Children will steer this toy quadcopter into walls, and each propeller needs a guard on its outer side.
- Datum: rotor axis, x outward along the arm, z above the floor, mm.
- Propeller: 130 across. Blades run between z 63.5 and 71.6, lowest near the hub and above z 68.4 at the tips. The hub is 5.6 across, down to z 60.9.
- Seat: bosses on the pod at z 55.7, with holes at (3, ±9.4), 2.1 across at the mouth, and a pilot for a 1.7 screw at (10.4, 0).
- A push of 1 N toward the rotor must not bring the guard into the blades.
- It is meant for flat walls, which can't reach the side toward the body.
- Stay within 90 of the axis and below z 95.
- No sharp ends, and little mass: four are carried on a 111 g craft.
- 400,000 a year, no slides.

Only the outer side can hit a wall, so the rail is an arc of 106 degrees, 2.4 mm thick at a radius of 73.5 mm. A full ring would weigh over three times as much. The rail's ends carry 3 mm balls, so nothing sharp sticks out.

Three struts run out under the blades and turn up to the rail beyond the tips, about 4 mm clear. A push on the raised rail bends them in the upright plane, so their oval section stands on edge, 3.4 mm deep and 1.8 mm wide. Laid flat it would be 3.6 times less stiff. I expect 1.5 to 2 N before a strut touches, still to be tested; a hard crash will get there.

The struts start from a half ring that sits on the bosses with two pegs and one screw. It is PP, which springs back. The mould parts along the middle of ring, struts and rail, so it needs no slides.

The model, in FreeCAD:

```python
"""Propeller guard."""

import math

import FreeCAD as App
import Part
from FreeCAD import Vector

CLEAR = 2
EAR_D = 4.4
GUARD_Z, GUARD_T, GUARD_RING = 55.7, 3.6, (8.2, 11.4)
GUARD_PEGS, GUARD_PEG_D, GUARD_SCREW_U = [(3, 9.4), (3, -9.4)], 1.8, 10.4
STRUT_Z, STRUT_SECTION, RISER_SECTION, KNEE_R = GUARD_Z + GUARD_T / 2, (1.8, 3.4), (1.6, 2), 4
RAIL_R, RAIL_D, RAIL_BALL = 73.5, 2.4, 3
RAIL = [(0, 71.3), (10, 72.8), (20, 75.8), (30, 75.9), (40, 76.3), (47, 79.3), (53, 83.5)]  # angle from the arm, height
STRUTS = [((11.5, 0), 0, 63), ((4.5, 9), 40, 66.5), ((4.5, -9), -40, 66.5)]  # root, angle at the rail, radius of the knee


def peg(spot, d, root, tip, lead=0.3):
    """Straight peg, pointing down, with a chamfered tip."""
    down, shoulder = Vector(0, 0, -1), tip + lead
    shank = Part.makeCylinder(d / 2, root - shoulder, Vector(*spot, root), down)
    return shank.fuse(Part.makeCone(d / 2, d / 2 - lead, lead, Vector(*spot, shoulder), down))


def curve(table, x):
    """The value at x of a smooth curve through the table's rows."""
    k = min(max(sum(row[0] <= x for row in table) - 1, 0), len(table) - 2)
    (x0, y0), (x1, y1) = table[k], table[k + 1]
    before, after = table[max(k - 1, 0)], table[min(k + 2, len(table) - 1)]
    m0, m1, h = (y1 - before[1]) / (x1 - before[0]), (after[1] - y0) / (after[0] - x0), x1 - x0
    t = (x - x0) / h
    return (1 + 2 * t) * (1 - t) ** 2 * y0 + t * (1 - t) ** 2 * h * m0 + t * t * (3 - 2 * t) * y1 + t * t * (t - 1) * h * m1


def polar(radius, angle, z):
    return Vector(radius * math.cos(math.radians(angle)), radius * math.sin(math.radians(angle)), z)


def rail_point(angle):
    height = curve([(-RAIL[1][0], RAIL[1][1]), *RAIL], abs(angle))
    return polar(RAIL_R, angle, height)


def strut_points(root, angle, knee):
    """Root, knee and top of a strut, which lie in one upright plane."""
    start, top = Vector(*root, STRUT_Z), rail_point(angle)
    way = Vector(top.x - start.x, top.y - start.y, 0).normalize()
    return start, Vector(top.x, top.y, STRUT_Z) - way * (RAIL_R - knee), top


def strut_section(at, way, across, size):
    up = across.cross(way)
    ellipse = Part.Ellipse(at + up * (size[1] / 2), at + across * (size[0] / 2), at)
    return Part.Wire([ellipse.toShape()])


def guard_plate():
    """Arc-shaped plate with round ends and an ear for the screw."""
    inner, outer = GUARD_RING
    middle, half = (inner + outer) / 2, (outer - inner) / 2
    end = math.degrees(math.atan2(GUARD_PEGS[0][1], GUARD_PEGS[0][0])) + 2
    cap_r, cap_end = math.hypot(middle, half), end + math.degrees(math.atan2(half, middle))
    # angle at which the ear leaves the outer edge of the ring
    ear = math.degrees(math.acos((outer**2 + GUARD_SCREW_U**2 - (EAR_D / 2) ** 2) / (2 * outer * GUARD_SCREW_U)))
    outline = [
        (outer, ear), (outer, (ear + end) / 2),
        (outer, end), (cap_r, cap_end),
        (inner, end), (inner, 0),
        (inner, -end), (cap_r, -cap_end),
        (outer, -end), (outer, -(ear + end) / 2),
        (outer, -ear), (GUARD_SCREW_U + EAR_D / 2, 0),
        (outer, ear),
    ]
    points = [polar(r, angle, GUARD_Z) for r, angle in outline]
    arcs = [Part.Arc(*points[i:i + 3]).toShape() for i in range(0, len(points) - 1, 2)]
    return Part.Face(Part.Wire(arcs)).extrude(Vector(0, 0, GUARD_T))


plate = guard_plate()
parts = []

spline = Part.BSplineCurve()
spline.interpolate([rail_point(RAIL[-1][0] * k / 12) for k in range(-12, 13)])
rail = spline.toShape()
rail_start, rail_end = rail.valueAt(rail.FirstParameter), rail.valueAt(rail.LastParameter)
rail_section = Part.Circle(rail_start, rail.tangentAt(rail.FirstParameter), RAIL_D / 2)
parts.append(Part.Wire([rail]).makePipeShell([Part.Wire([rail_section.toShape()])], True, False))
for point in (rail_start, rail_end):
    parts.append(Part.makeSphere(RAIL_BALL / 2, point))

for strut in STRUTS:
    root, knee, top = strut_points(*strut)
    way, rise = (knee - root).normalize(), (top - knee).normalize()
    across, heel = way.cross(Vector(0, 0, 1)), knee + rise * KNEE_R
    half_turn = way.getAngle(rise) / 2
    bend_start = knee - way * (KNEE_R * math.tan(half_turn))
    bend_end = knee + rise * (KNEE_R * math.tan(half_turn))
    bend_middle = knee + (rise - way).normalize() * (KNEE_R / math.cos(half_turn) - KNEE_R)
    path = Part.Wire([
        Part.LineSegment(root, bend_start).toShape(),
        Part.Arc(bend_start, bend_middle, bend_end).toShape(),
        Part.LineSegment(bend_end, heel).toShape(),
    ])
    parts.append(path.makePipeShell([strut_section(root, way, across, STRUT_SECTION)], True, False))
    riser = [strut_section(heel, rise, across, STRUT_SECTION), strut_section(top, rise, across, RISER_SECTION)]
    parts.append(Part.makeLoft(riser, True, False))

for spot in GUARD_PEGS:
    parts.append(peg(spot, GUARD_PEG_D, GUARD_Z, GUARD_Z - 3))

guard = plate.multiFuse(parts).removeSplitter()
guard = guard.cut(Part.makeCylinder(CLEAR / 2, GUARD_T, Vector(GUARD_SCREW_U, 0, GUARD_Z)))

result = guard
Part.show(result)
```
